Two people carry a benchtop cabinet of up to 60 kg, one at each end, and the left-hand one needs a hold on the chamber's flat acrylic side wall. A cover panel stands 74 mm out from that wall; fingers reach in through a notch in it, 170 mm wide, open at the bottom and 115 mm high above the bench. Behind the notch, 15 mm past its rear edge, a water tank begins. The hold takes half the weight, about 300 N, at its outermost edge in the worst case; 150 cabinets are built a year, for indoor use.

Half the cabinet hangs from this piece, so it is a solid block with a broad back, cemented flat to the wall. Acrylic bonds to the acrylic wall with solvent, and no screw has to pierce the gas boundary. It is routed from 40 mm sheet.

The block is 160 mm long, which takes the fingers of two hands at about 20 mm each and leaves 5 mm at each end of the notch. Its underside lies 45 mm above the bench, so fingers fit beneath while the cabinet still stands. The 40 mm depth gives them a ledge, and leaves 34 mm to the cover panel for the hand to pass.

The height of 60 mm is there for the joint. With 300 N at the outer edge, the cement sees a pull of 300 x 40 / (160 x 60²/6) = 0.13 MPa at the rim, which is low for a solvent joint. The corners of the outline have a 10 mm radius. Left square, the long lower outer edge would press into the fingers with the full 300 N, so it is rounded to a 5 mm radius. The upper one is rounded to match, and the block can be cemented either way up.

CAD program (OpenSCAD, mm):

```openscad
// Lifting grip, drawn lying down: x runs rearwards from the foot of the cabinet's front,
// y up from the bench, and z from the grip's outer face to the wall.

$fn = 96;

TANK_T = 40;
GRIP_Y = [220, 380];  // the cabinet's left end is carried by this
GRIP_Z = [45, 105];
r = 10;
EDGE_R = 5;  // long outer edges: the fingers bend over the lower one

module rect(u, v, r = 0) {
    translate([u[0] + r, v[0] + r])
        offset(r = r)
            square([u[1] - u[0] - 2 * r, v[1] - v[0] - 2 * r]);
}

module slab(u, v, w, r = 0) {
    translate([0, 0, w[0]])
        linear_extrude(height = w[1] - w[0])
            rect(u, v, r);
}

intersection() {
    slab(GRIP_Y, GRIP_Z, [0, TANK_T], r);
    rotate([90, 0, 90])  // a longer, deeper bar along x, which rounds only the long outer edges
        linear_extrude(height = 2 * GRIP_Y[1])
            rect(GRIP_Z, [0, 2 * TANK_T], EDGE_R);
}
```
